On each side of a drone's battery bay, crews need something to tie pack leads and light wiring to, with at least 40 mm of free length on both sides of the post that carries it.

The post is 28 mm wide and has a notch across it, 15.2 mm high and open toward the packs. Datum: the centre of the notch's back. Two M3 screws pass through there, 11 mm apart along the bay. They also pull the landing leg's bracket against the post's far side, so your part sits under their heads. The side of the nearest pack is 37 mm from the datum and can shift 4 mm closer. The tray's surface is 19 mm below. The leads are 6.5 mm thick. Outdoor use. Two per aircraft, 120 a year.

A stock channel in 6063, 15 x 10 x 1.5 mm, does the whole job with a saw cut, two holes and a file.

Its 15 mm back drops into the notch with 0.1 mm above and below, so it can't tilt. Extruded stock can run 0.2 mm over size and would then jam, so measure each bar across its back and its leg tips, and cut only from those of 15.1 mm or less. Cut to 130 mm, it stands out 51 mm on each side of the post, where a tie can go right round it. The two 3.4 mm holes take the bracket's screws, and the back spreads their heads.

The open side faces the packs, so the screw heads lie sunk between the legs, where a pack can't rub on them. The legs end 27 mm from the pack, or 23 if it shifts.

Left as sawn and extruded, its edges would be sharp, and could cut ties, the leads' insulation or a hand. So all of them, sawn ends included, are rounded to 0.5 mm; only the holes' edges, which lie in the notch under the screw heads, are not. The rounding runs on through the notch, which saves marking it off and still leaves 14 mm of the back's 15 to bear on the post.

The model, in OpenSCAD:

```openscad
// Battery rail. A channel along z with its back on the origin and its legs toward +y.

$fn = 96;

CLEAR_3 = 3.4;
RAIL_L = 130;
RAIL_H = 15;
RAIL_W = 10;
RAIL_T = 1.5;
RAIL_EDGE = 0.5;
BLOCK_SCREW_Y = 5.5;

eps = 0.01;


// A ball with points on its poles and equator, so that it reaches its full radius along each axis
module ball(r) {
    rotate_extrude()
        intersection() {
            circle(r);
            translate([0, -r]) square([r, 2 * r]);
        }
}


// A plate with every edge rounded, its low corner on the origin
module rounded_plate(size, r) {
    hull()
        for (x = [r, size[0] - r], y = [r, size[1] - r], z = [r, size[2] - r])
            translate([x, y, z]) ball(r);
}


difference() {
    // Rounded for ties, leads and hands: back, leg tips and sawn ends, but not the two inside corners
    union() {
        translate([-RAIL_H / 2, 0, -RAIL_L / 2])
            rounded_plate([RAIL_H, RAIL_T, RAIL_L], RAIL_EDGE);
        for (x = [-RAIL_H / 2, RAIL_H / 2 - RAIL_T])
            translate([x, 0, -RAIL_L / 2])
                rounded_plate([RAIL_T, RAIL_W, RAIL_L], RAIL_EDGE);
    }
    for (s = [-1, 1])
        translate([0, -eps, s * BLOCK_SCREW_Y])
            rotate([-90, 0, 0])
                cylinder(d = CLEAR_3, h = RAIL_T + 2 * eps);
}
```
